Between a servo horn and the swashplate of a model helicopter runs a short control rod with a plastic ball link on each end. The two ball centres are 43.7 mm apart with the controls centred. Each link's shank ends 10.5 mm from its ball centre and has an M1.6 hole 5.2 mm deep.

We need the piece that joins the links. It carries 11 N in push and pull when the servo stalls, and the owner must be able to trim its length a little after unsnapping one link. It lives outdoors in dry weather; 3,000 a year.

A straight wire is enough, because the load runs from ball to ball. Stainless 304 wire of 1.4 mm suits it: rolling an M1.6 thread raises the metal to full size, so nothing is cut away and no plating is needed.

The wire is 30.7 mm long. Its ends then stand 6.5 mm from the ball centres, with 4 mm of thread in each link and 1.2 mm of hole left for shortening. One turn of a link changes the length by 0.35 mm. The threads are 5 mm long, so 1 mm shows at each end, and a link can go that much further on for shortening before it meets the plain wire. Lengthening draws on the 4 mm in the link: three turns out leave 2.95 mm.

Buckling isn't close. Taken as one pinned wire 43.7 mm long, it holds π² x 193,000 x 0.189 / 43.7² = 188 N against 11 N.

The model, in FreeCAD:

```python
"""Left pushrod."""

import math

import FreeCAD as App
import Part
from FreeCAD import Vector

stud_reach = 3.5
horn_t = 2.3
horn_z, horn_r = 9.5, 12
servo_x, servo_z, seat, way = 28, 100.25, -4.2, -1
swash_z = 143.5
swash_ball_r = 20
arm_angle = 300
link_l = 10.5
link_grip = 4
wire_d, wire_thread = 1.4, 5


def wire_length(centres):
    return round(centres - 2 * (link_l - link_grip), 1)


# ball centres with the horn and the swashplate level
horn_ball = Vector(servo_x - horn_r, seat + way * (horn_z + horn_t + stud_reach), servo_z)
swash_ball = Vector(swash_ball_r * math.cos(math.radians(arm_angle)),
                    swash_ball_r * math.sin(math.radians(arm_angle)), swash_z)
centres = round((swash_ball - horn_ball).Length, 1)

length = wire_length(centres)
rod = Part.makeCylinder(wire_d / 2, length, Vector(0, 0, -length / 2))
threads = [Part.makeCylinder(0.8, wire_thread, Vector(0, 0, z))
           for z in (-length / 2, length / 2 - wire_thread)]

result = rod.multiFuse(threads).removeSplitter()
Part.show(result)
```
